- Anchors the tail of a linear drive to the frame of a robotic hand. Five in each hand, 10,000 a year.
- Datum: centre of the tail pin, 2 mm diameter, along x; the drive pulls toward +z.
- Drive: its fork is fixed to the pin, with a gap of 4.8 mm, and rocks by a few degrees. Its body starts at z = 2.9 and its back lies at y = 6.5. A flat motor lead bulges to about y = 7.6, and a circuit board starts at z = 10.
- Frame: flat face at y = 12.4, plate 2.3 mm thick, with countersunk holes for M2 × 6 screws from behind at z = 0 and 6.5. At four of the five places a rim 0.8 mm high leaves 4.6 mm in x, and z from -2.8 to 9.6.
- Load: 240 N toward +z, held at rest; at the fifth place up to 204 N either way.
- Greased, indoors.

The pull acts 12.4 mm above the frame and tries to tip the lug forward, so I give it an L shape with the foot running forward under the drive. It tips about the toe at z = 9.5, and the screw below the pin then takes about 285 N, or 138 MPa in an M2. A push loads the front screw less.

The foot is 4.5 mm thick. Its top at y = 7.9 passes under the motor's lead, and it stops short of the board. The post is 4.8 mm deep where it meets the foot: with the screw's hole taken out, 240 × 7.9 over 16.1 mm³ gives 118 MPa. The foot bends harder: just ahead of the post, 375 N at the toe and 90 N from the front screw make 375 × 7.4 - 90 × 4.4 = 2,380 N mm, which over 14.9 mm³ gives 160 MPa. The softest sintered stainless steels yield at that, so the grade must have a yield strength of at least 230 MPa.

Seen from the side the outline is the same right through its 4.4 mm thickness, which leaves 0.2 mm on each side in the fork. Such a shape can be pressed and sintered, and 10,000 a year pay for the tool. The pin's bore is reamed to 2.05 mm to run, and the two screw holes are tapped afterwards. Pressure on the pin is 240 / (2 × 4.4) = 27 MPa.

The model, in FreeCAD:

```python
"""Tail lug."""

import math

import FreeCAD as App
import Part
from FreeCAD import Vector

PIN_RUN = 2.05
LEAD_IN = 0.3  # chamfer at the mouth by which a pin goes in
PITCH = {1.6: 0.35, 2: 0.4, 2.5: 0.45, 3: 0.5, 7: 0.5, 10: 0.5}
FRAME_Y = 7.3
FORK_R = 2.7
TAIL_LUG_T, TAIL_FOOT, TAIL_FOOT_T, TAIL_SCREWS = 4.4, 9.5, 4.5, (0.0, 6.5)
KNUCKLE_Y = 0.3
DRIVE_PIN = (-5.4, 6.2)
TAIL_HEIGHT = FRAME_Y - KNUCKLE_Y - DRIVE_PIN[0]


def outline(points):
    """A face through corners (a, b), or (a, b, radius) where they are rounded."""
    corners, ends = [Vector(p[0], p[1], 0) for p in points], []
    for k, p in enumerate(points):
        here = corners[k]
        if len(p) < 3 or not p[2]:
            ends.append((here,))
            continue
        a = (corners[k - 1] - here).normalize()
        b = (corners[(k + 1) % len(points)] - here).normalize()
        half = a.getAngle(b) / 2
        reach = p[2] / math.tan(half)
        middle = here + (a + b).normalize() * (p[2] / math.sin(half) - p[2])
        ends.append((here + a * reach, middle, here + b * reach))
    edges = []
    for this, after in zip(ends, ends[1:] + ends[:1]):
        if len(this) == 3:
            edges.append(Part.Arc(*this).toShape())
        if (after[0] - this[-1]).Length > 1e-5:
            edges.append(Part.LineSegment(this[-1], after[0]).toShape())
    return Part.Face(Part.Wire(edges))


def hole(place, along, d, depth, **words):
    """depth: of the full diameter. words: tap (the thread's depth), countersink (its diameter), through."""
    return {"at": Vector(*place), "along": Vector(*along), "d": d, "depth": depth, **words}


def drilled(holes):
    """What drills, taps, reamers and countersinks take away."""
    out = []
    for h in holes:
        r, depth = h["d"] / 2, h["depth"]
        core = r - PITCH[h["d"]] / 2 if "tap" in h else r
        mouth = h.get("countersink", 0) / 2
        side = [(mouth, -0.4), (mouth, 0), (r, mouth - r)] if mouth else [(r, -0.4)]
        side += [(r, h["tap"]), (core, h["tap"]), (core, depth)] if h.get("tap", depth) < depth else [(r, depth)]
        section = outline([(0, -0.4), *side, (0, depth + (0 if h.get("through") else 0.6 * core))])
        tool = section.revolve(Vector(0, 0, 0), Vector(0, 1, 0), 360)
        tool.Placement = App.Placement(h["at"], App.Rotation(Vector(0, 1, 0), h["along"]))
        out.append(tool)
    return out


def reamed(place, along, d, depth, through=True):
    """A pin's hole, with a lead-in at its mouth."""
    return hole(place, along, d, depth, through=through, countersink=round(d + 2 * LEAD_IN, 1))


def pin_hole(point, width, d):
    """Reamed from +x, through a piece of that width."""
    return reamed((width / 2, *point), (-1, 0, 0), d, width)


def pressed_tail_lug():
    """Stands on the frame and carries a cylinder's tail pin."""
    h, r = TAIL_HEIGHT, FORK_R
    profile = outline([
        (-r, -r, r - 0.1),
        (h, -r, 0.3),
        (h, TAIL_FOOT, 0.3),
        (h - TAIL_FOOT_T, TAIL_FOOT, 1.0),
        (h - TAIL_FOOT_T, r - 0.6, 0.6),
        (-r, r, r - 0.2),
    ])
    lug = profile.extrude(Vector(0, 0, TAIL_LUG_T))
    # x to y, y to z, z to x
    lug.Placement = App.Placement(Vector(-TAIL_LUG_T / 2, 0, 0), App.Rotation(Vector(1, 1, 1), 120))
    return lug


def tail_lug_holes():
    return [pin_hole((0, 0), TAIL_LUG_T, PIN_RUN), hole((0, TAIL_HEIGHT, TAIL_SCREWS[0]), (0, -1, 0), 2, 5.6, tap=4.6),
            hole((0, TAIL_HEIGHT, TAIL_SCREWS[1]), (0, -1, 0), 2, TAIL_FOOT_T, tap=TAIL_FOOT_T, through=True)]


lug = pressed_tail_lug()
for tool in drilled(tail_lug_holes()):
    lug = lug.cut(tool)

result = lug
Part.show(result)
```
